The robot's battery stands on a steel floor plate and needs something to keep it from tipping or sliding sideways. It must stay in place when the pack is pulled out to the rear, so nobody has to undo it for a swap.

The pack is 122.4 mm wide, 140 mm high, 244.4 mm long and weighs 5.4 kg. Take the point on the plate under the pack's centre as datum. Four M5 threads in the plate lie 77 mm to each side and 10 mm to front and rear. Suspension parts begin 89 mm to each side at the plate, and 70 mm from 60 mm up; a lid closes the space 171 mm up. The pack's plug block stands on its top from 97 mm behind the centre.

Allow for a knock of 1 g sideways. One per robot, 1,000 a year.

A hat-shaped strap over the pack does the job without touching it. Inside it is 124.4 mm wide and 141 mm high, so the pack has 1 mm at each side and above, and slides through freely.

The load is small. At 1 g the pack pushes sideways with 5.4 × 9.81 = 53 N, mostly at its foot, close to the screws. With its mass 70 mm up and 61 mm from the edge, it tips against the top with only 53 × (70 − 61) / 140 = 3.4 N. Flat steel bar, 40 × 2 mm, is enough.

Bar at its finished width needs only four bends and four holes, with no sheet to cut. The feet end 87 mm out, 2 mm short of the suspension. The 5.5 mm holes are drilled in a jig after bending, so they match the plate's threads whatever the bends do. Zinc plating follows.

The model, in OpenSCAD:

```openscad
// Battery strap. It stands clear of the battery, and stays when that slides out to the rear.

$fn = 96;
eps = 0.01;

THIN = 2;
BATTERY = [122.4, 244.4, 140];
STRAP_W = 40;
STRAP_SCREWS = [77, 10];
STRAP_FOOT = STRAP_SCREWS[0] + 10;
STRAP_SIDE = BATTERY[0] / 2 + 1;
STRAP_H = BATTERY[2] + 1;
CLEAR_M5 = 5.5;                    // ISO 273 medium

module four(x, y)
    for (sx = [-1, 1], sy = [-1, 1])
        translate([sx * x, sy * y]) children();

function arc(centre, r, from, to, n = $fn / 4) =
    [for (i = [0 : n])
        let (a = from + (to - from) * i / n)
        centre + r * [cos(a), sin(a)]];

// One face of the strip from foot to foot, with its radii at the feet and at the top.
function face(foot, side, top, t, z, r_foot, r_top) = concat(
    [[-foot, z]],
    arc([-side - 2 * t, 2 * t], r_foot, -90, 0),
    arc([-side + t, top - t], r_top, 180, 90),
    arc([side - t, top - t], r_top, 90, 0),
    arc([side + 2 * t, 2 * t], r_foot, 180, 270),
    [[foot, z]]
);

// A strip t thick, bent to an inner radius of t, centred on the XZ plane.
module bent(foot, side, top, t, width) {
    near = face(foot, side, top, t, 0, 2 * t, t);
    far = face(foot, side, top, t, t, t, 2 * t);
    rotate([90, 0, 0])
        linear_extrude(width, center = true)
            polygon(concat(near, [for (i = [len(far) - 1 : -1 : 0]) far[i]]));
}

difference() {
    bent(STRAP_FOOT, STRAP_SIDE, STRAP_H, THIN, STRAP_W);
    four(STRAP_SCREWS[0], STRAP_SCREWS[1])
        translate([0, 0, -eps])
            cylinder(d = CLEAR_M5, h = THIN + 2 * eps);
}
```
